- A 4:1 reduction wheel, used in three places in a pool cleaner: once in each track drive and once on the slow shaft that steers it.
- Mates with a 14-tooth pinion: module 1, 20° pressure angle, profile shift +0.3, 35 mm centre distance.
- On the steering shaft only 3.4 mm of the pinion's width may overlap.
- Sits on a 5.9 mm steel shaft with two flats, 4 mm across, at least 8 mm long. It must not slip.
- In the track drives it is pushed endwise into the pinion's teeth during assembly, without sight of them.
- Largest torque: 0.8 N·m, on the steering shaft.
- Runs open in sandy, chlorinated water with no grease; wants 0.2 mm backlash.
- 60,000 a year.

Four times 14 gives 56 teeth. The pinion's +0.3 shift is answered by -0.3 here, which keeps the centres at 35 mm. Each gear gives up half of the 0.2 mm backlash.

Acetal runs against acetal with water as its only lubricant, and injection moulding gives finished teeth at this volume.

- The worst tooth force is 0.8 / 0.028 = 29 N. The -0.3 shift and the backlash leave the teeth 1.95 mm thick at the root, so their form factor is only 0.3. Over the 3.4 mm overlap that is 29 / (3.4 × 1 × 0.3) = 28 MPa, which acetal carries. The teeth are 5 mm wide, so they needn't line up exactly.
- The hub is 8 mm long, to spread torque over the flats. The bore is 0.08 mm tight, which only takes up play.
- Between rim and hub the web is 2.2 mm thick and sits midway in the teeth, so the sections stay even and the rim cools true.
- On the hub side the tooth tips are chamfered, 1 mm radially and 0.6 mm axially, to find the pinion's gaps.

The part in CadQuery (millimetres):

```python
"""Gear wheel."""

import math
import cadquery as cq

DRAFT = 0.6
WALL = 2.5
LEAD = 0.4  # lead-in of bores and spigots

SHAFT = 5.9
FLAT = 2
PRESS = 0.08
MODULE, PRESSURE_ANGLE, SHIFT, BACKLASH = 1, 20, 0.3, 0.2
WHEEL_Z = 56
GEAR_WIDTH = 5
GEAR_HUB = 8
GEAR_WEB = 2.2
TOOTH_LEAD = (1, 0.6)  # radial and axial chamfer on the ends that slide into mesh


def turned(*profile):
    """The profile (radius, height) turned about Z."""
    return cq.Workplane("XZ").polyline(profile).close().revolve(360, (0, 0, 0), (0, 1, 0))


def flatted_bore(start, end):
    """A press fit on a shaft with two flats, which face +X and -X."""
    radius = (SHAFT - PRESS) / 2
    hole = turned(
        (0, start),
        (radius + LEAD, start),
        (radius, start + LEAD),
        (radius, end - LEAD),
        (radius + LEAD, end),
        (0, end),
    )
    flats = cq.Workplane(origin=(0, 0, start)).rect(2 * FLAT - PRESS, 2 * SHAFT).extrude(end - start)
    return hole.intersect(flats)


def gear_outline(teeth, shift):
    """Involute teeth, the first on +X."""
    pitch, angle = MODULE * teeth / 2, math.radians(PRESSURE_ANGLE)
    base = pitch * math.cos(angle)
    tip, root = pitch + MODULE * (shift + 1), pitch + MODULE * (shift - 1.25)
    thick = MODULE * (math.pi / 2 + 2 * shift * math.tan(angle)) - BACKLASH / 2

    def flank(radius, middle, side):
        roll = math.acos(base / radius)
        turn = middle + side * (thick / (2 * pitch) + math.tan(angle) - angle - math.tan(roll) + roll)
        return radius * math.cos(turn), radius * math.sin(turn)

    half = (root + tip) / 2
    outline = cq.Workplane("XY").moveTo(*flank(root, 0, -1))
    for k in range(teeth):
        middle = 2 * math.pi * k / teeth
        if k:
            outline = outline.lineTo(*flank(root, middle, -1))
        outline = (
            outline.threePointArc(flank(half, middle, -1), flank(tip, middle, -1))
            .lineTo(*flank(tip, middle, 1))
            .threePointArc(flank(half, middle, 1), flank(root, middle, 1))
        )
    return outline.close()


def root_radius(teeth):
    return MODULE * (teeth / 2 - SHIFT - 1.25)


def tooth_lead(teeth, shift, face):
    """What is chamfered off the teeth's tips at their upper face."""
    tip, (radial, axial) = MODULE * (teeth / 2 + shift + 1), TOOTH_LEAD
    return turned((tip - radial, face), (tip + radial, face - 2 * axial), (tip + radial, face))


def make_gear_wheel():
    rim, hub = root_radius(WHEEL_Z) - WALL, SHAFT / 2 + WALL + 0.3
    gear = gear_outline(WHEEL_Z, -SHIFT).extrude(GEAR_WIDTH)
    for face, floor in ((0, (GEAR_WIDTH - GEAR_WEB) / 2), (GEAR_WIDTH, (GEAR_WIDTH + GEAR_WEB) / 2)):
        gear = gear.cut(turned((hub, face), (rim, face), (rim - 0.5, floor), (hub + 0.5, floor)))

    # A round boss that widens toward the root
    boss = hub - 0.2
    boss_root = boss + (GEAR_HUB - GEAR_WIDTH) * math.tan(math.radians(DRAFT))
    gear = gear.union(turned((0, GEAR_WIDTH), (boss_root, GEAR_WIDTH), (boss, GEAR_HUB), (0, GEAR_HUB)))

    return gear.cut(tooth_lead(WHEEL_Z, -SHIFT, GEAR_WIDTH)).cut(flatted_bore(0, GEAR_HUB))


result = make_gear_wheel()
```
